- Covers the right drive wheel inside a floor robot, keeps dirt off the electronics and stops the wheel's upward travel.
- Datum: x outward from the centre plane to the right, y rearward from the robot's centre, z up from the ground.
- Tyre: 58 mm diameter, x 98.5 to 113, axle at y -2, z 29 when up; it drops 14.5 mm. Gear barrel beside it: 36 mm diameter, x 68 to 95, to be stopped in the up position.
- Gear neck and motor enter from the front. Mudguards that move with them cover the tread in front and behind, reaching 32.3 mm from the axle and x 113.2; the front one's upper end is the highest, at z 58.5.
- Chassis: seat and three 2.9 mm screw points at z 20, at (58.5, -39), (121.5, -8) and (78, 37.5).
- A spring pulls forward with 5 N from a hook at (85.3, 28, 60).
- A switch, 13 x 10 x 5 mm, sits at z 54.5, front face at y -17, centred on x 73.5.
- The wheel pivot pin's head ends at (62.3, -44, 25) and must not back out.
- The stop takes 20 N. 60,000 a year.

This is a hood with many small duties, so I mould it in ABS with 2.2 mm walls, open below and in front. The roof has two levels. Over the tyre its inside is at 60.2 mm, 2.2 mm clear of the tread and at least 1.7 mm clear of the front mudguard. Over the barrel it drops to 50 mm, and that lower roof carries the spring and the switch.

A cross rib under the low roof reaches down to 47 mm, exactly the top of the raised barrel, and takes the 20 N. The spring's post is 2.6 mm thick and 6.8 mm long in the direction of pull. With 5 N acting 7.8 mm above the roof, it bends at 39 N mm / 20 mm³, about 2 MPa.

The switch has a screw boss and a peg. Three ears 3.5 mm thick take the chassis screws. Beside the front ear a tab stands 0.2 mm behind the pivot pin's head, so the pin needs no clip.

CAD program (FreeCAD, mm):

```python
"""Wheel housing right. Here x points to the robot's left, so the part is drawn on the left and then mirrored to negative x."""

import math
import FreeCAD as App
import Part
from FreeCAD import Vector

WALL = 2.2
DRAFT = 0.6
COVE = 0.8
SHUT_OFF = 3.5
BIG_CLEAR = 3.2
SMALL_PILOT = 1.7
SMALL_BOSS = 5.2
SWITCH_HOLES = [(-3.25, 6.5), (3.25, 6.5)]
WHEEL_R = 29
WHEEL_Y = -2
BARREL_R = 18
PIVOT_Y = -44
PIVOT_Z = 25
LUG_X = (64.8, 97.6)
LUG_T = 3
PIVOT_HEAD = (5, 1)
HOOD_HOOK = (28, 60)
HOOK_X = 85.3
HOOD_X, HOOD_REAR, HOOD_Z, HOOD_LOW, HOOD_HIGH = (64, 92, 116.4), (32.6, 40.2), 20, 50, 60.2
HOOD_SCREWS, HOOD_EAR, LIFT_SWITCH = [(58.5, -39), (121.5, -8), (78, 37.5)], 3.5, (73.5, -17, 54.5)
HOOD_MARKS, HOOD_MARK_D = [(74.5, 26.4), (87.5, 26.4)], 5.5  # ejector pads in the wheel well

UP = Vector(0, 0, 1)


def arc(centre, radius, start, end):
    return Part.ArcOfCircle(Part.Circle(centre, UP, radius), start, end).toShape()


def outline(points, z=0, inset=0):
    """A closed outline through (x, y) or (x, y, corner radius), counter-clockwise, with its sides moved in by the inset."""
    corners = []
    for i, point in enumerate(points):
        before, after = points[i - 1], points[(i + 1) % len(points)]
        p = Vector(point[0], point[1], z)
        u = (p - Vector(before[0], before[1], z)).normalize()
        v = (Vector(after[0], after[1], z) - p).normalize()
        n1, n2 = UP.cross(u), UP.cross(v)
        diagonal = (n1 + n2) * (1 / (1 + n1.dot(n2)))
        if len(point) > 2 and point[2]:
            side = 1 if u.cross(v).z > 0 else -1  # -1 at an inside corner
            centre = p + diagonal * (side * point[2])
            radius = point[2] - side * inset
            d1, d2 = n1 * -side, n2 * -side
            a1, a2 = math.atan2(d1.y, d1.x), math.atan2(d2.y, d2.x)
            if side < 0:
                a1, a2 = a2, a1
            corners.append((centre + d1 * radius, centre + d2 * radius, arc(centre, radius, a1, a2)))
        else:
            p = p + diagonal * inset
            corners.append((p, p, None))
    edges = []
    for i, (start, end, bend) in enumerate(corners):
        if bend:
            edges.append(bend)
        edges.append(Part.LineSegment(end, corners[(i + 1) % len(corners)][0]).toShape())
    return Part.Wire(edges)


def rect(x0, x1, y0, y1, radius=0):
    return [(x0, y0, radius), (x1, y0, radius), (x1, y1, radius), (x0, y1, radius)]


def disc(diameter, centre, z0, z1):
    return Part.makeCylinder(diameter / 2, abs(z1 - z0), Vector(centre[0], centre[1], min(z0, z1)))


def slot(a, b, width, z):
    a, b = Vector(a[0], a[1], z), Vector(b[0], b[1], z)
    radius = width / 2
    angle = math.atan2(b.y - a.y, b.x - a.x)
    across = Vector(-math.sin(angle), math.cos(angle), 0) * radius
    return Part.Wire([
        Part.LineSegment(a - across, b - across).toShape(),
        arc(b, radius, angle - math.pi / 2, angle + math.pi / 2),
        Part.LineSegment(b + across, a + across).toShape(),
        arc(a, radius, angle + math.pi / 2, angle + 3 * math.pi / 2),
    ])


def taper(height, draft=DRAFT):
    return abs(height) * math.tan(math.radians(draft))


def prism(points, z0, z1, draft=DRAFT):
    """A solid that has the outline's size at z0 and narrows toward z1."""
    return Part.makeLoft([outline(points, z0), outline(points, z1, taper(z1 - z0, draft))], True, True)


def hood_plan(inset=0):
    x0, x1, x2 = HOOD_X
    low, high = HOOD_REAR
    front = PIVOT_Y + 6 - 2 * inset
    return [(x0 + inset, front), (x2 - inset, front), (x2 - inset, high - inset, 4 - inset), (x1 + inset, high - inset, 4 - inset),
            (x1 + inset, low - inset, 1 + inset), (x0 + inset, low - inset, 4 - inset)]


def hood_body(inset=0):
    """The wheel housing's outside, or with an inset of one wall the room in it."""
    x0, x1, x2 = HOOD_X
    side = outline([(-50, HOOD_Z), (50, HOOD_Z), (50, 38), (HOOD_REAR[1] - inset, 42 - inset / 2, 8),
                    (20 - inset / 2, HOOD_HIGH + WALL - inset, 20), (-50, HOOD_HIGH + WALL - inset)], x0 - 5)
    side = Part.Face(side).extrude(Vector(0, 0, x2 - x0 + 10))
    side.Placement = App.Placement(Vector(0, 0, 0), App.Rotation(Vector(1, 1, 1), 120))  # x, y, z to y, z, x
    front = [(x0 - 9, -60), (x2 + 9, -60), (x2 + 9, -18), (x1, -18), (x1, -13), (x0 - 9, -13)]
    rail = prism(rect(x0 - 3, x0 + 8, PIVOT_Y + 6, 0), HOOD_Z, HOOD_Z + 8, SHUT_OFF)  # it runs on to the front ear

    step_x, step_z = x1 + inset + 0.1, HOOD_LOW + WALL - inset
    body = prism(hood_plan(inset), HOOD_Z, 70)
    body = body.cut(prism(rect(x0 - 5, step_x, -50, 50), step_z, 71, -DRAFT))
    body = body.common(side).removeSplitter()

    edges = body.Edges
    step = [e for e in edges if abs(e.CenterOfMass.x - step_x) < 0.01 and abs(e.CenterOfMass.z - step_z) < 0.01]
    roof = [e for e in edges if e.CenterOfMass.z > 40 and e.CenterOfMass.y > PIVOT_Y + 6 and e not in step]
    body = body.makeFillet(COVE, roof if inset else step)
    return body.cut(prism(front, 71, HOOD_Z - 1, SHUT_OFF).cut(rail)).removeSplitter()


def make_wheel_housing_left():
    """Hidden under the top shell"""
    x, y, seat = LIFT_SWITCH
    screw, peg = [(x + dx, y + dy) for dx, dy in SWITCH_HOLES]
    roof = HOOD_LOW + WALL

    ears = []
    for ear, root in zip(HOOD_SCREWS, ((HOOD_X[0] - 2, -37), (HOOD_X[2] - 3, HOOD_SCREWS[1][1]), (HOOD_SCREWS[2][0], HOOD_REAR[0] - 3))):
        ears.append(Part.makeLoft([slot(ear, root, 7.6, HOOD_Z),
                                   slot(ear, root, 7.6 - 2 * taper(HOOD_EAR, 1), HOOD_Z + HOOD_EAR)], True, True))
    ears[0] = ears[0].cut(prism(rect(HOOD_X[0] - 1, 70, -60, PIVOT_Y + 6), HOOD_Z, HOOD_Z + HOOD_EAR, -1))
    part = hood_body().multiFuse(ears).removeSplitter()
    part = part.cut(hood_body(WALL)).removeSplitter()

    head = LUG_X[0] - LUG_T / 2 - PIVOT_HEAD[1] - 0.2  # a tab behind its head keeps the pivot pin in
    pads = [
        prism(rect(head - 5, head, PIVOT_Y - 3, HOOD_SCREWS[0][1], 0.8), HOOD_Z, HOOD_Z + HOOD_EAR - 1.2, 1),
        prism(rect(head - 2, head, PIVOT_Y - 3, PIVOT_Y + 1.4, 0.8), HOOD_Z, PIVOT_Z + 3),
    ]
    pads += [disc(HOOD_MARK_D, mark, HOOD_LOW + 1, HOOD_LOW - 0.4) for mark in HOOD_MARKS]
    pads += [
        prism(rect(HOOD_X[0] + 1, HOOD_X[1] + 1, WHEEL_Y - 1, WHEEL_Y + 1), HOOD_LOW + 1, WHEEL_R + BARREL_R),  # the arm's upper stop
        disc(SMALL_BOSS, screw, roof - 1, seat),
        disc(4.2, peg, roof - 1, seat),
        Part.makeCone(1.1, 1.1 - taper(3), 3, Vector(peg[0], peg[1], seat)),
        prism(rect(HOOK_X - 1.3, HOOK_X + 1.3, HOOD_HOOK[0] - 3.2, HOOD_HOOK[0] + 3.6), roof - 2, HOOD_HOOK[1] + 3),
    ]
    for pad in pads:
        part = part.fuse(pad).removeSplitter()

    holes = [
        Part.makeCylinder(1.2, 4, Vector(HOOK_X - 2, HOOD_HOOK[0], HOOD_HOOK[1]), Vector(1, 0, 0)),
        disc(SMALL_PILOT, screw, seat + 1, HOOD_LOW - 1),
    ]
    holes += [disc(BIG_CLEAR, centre, HOOD_Z - 1, HOOD_Z + 4) for centre in HOOD_SCREWS]
    for hole in holes:
        part = part.cut(hole)
    return part.removeSplitter()


left = make_wheel_housing_left()

result = left.mirror(Vector(0, 0, 0), Vector(1, 0, 0))
Part.show(result)
```
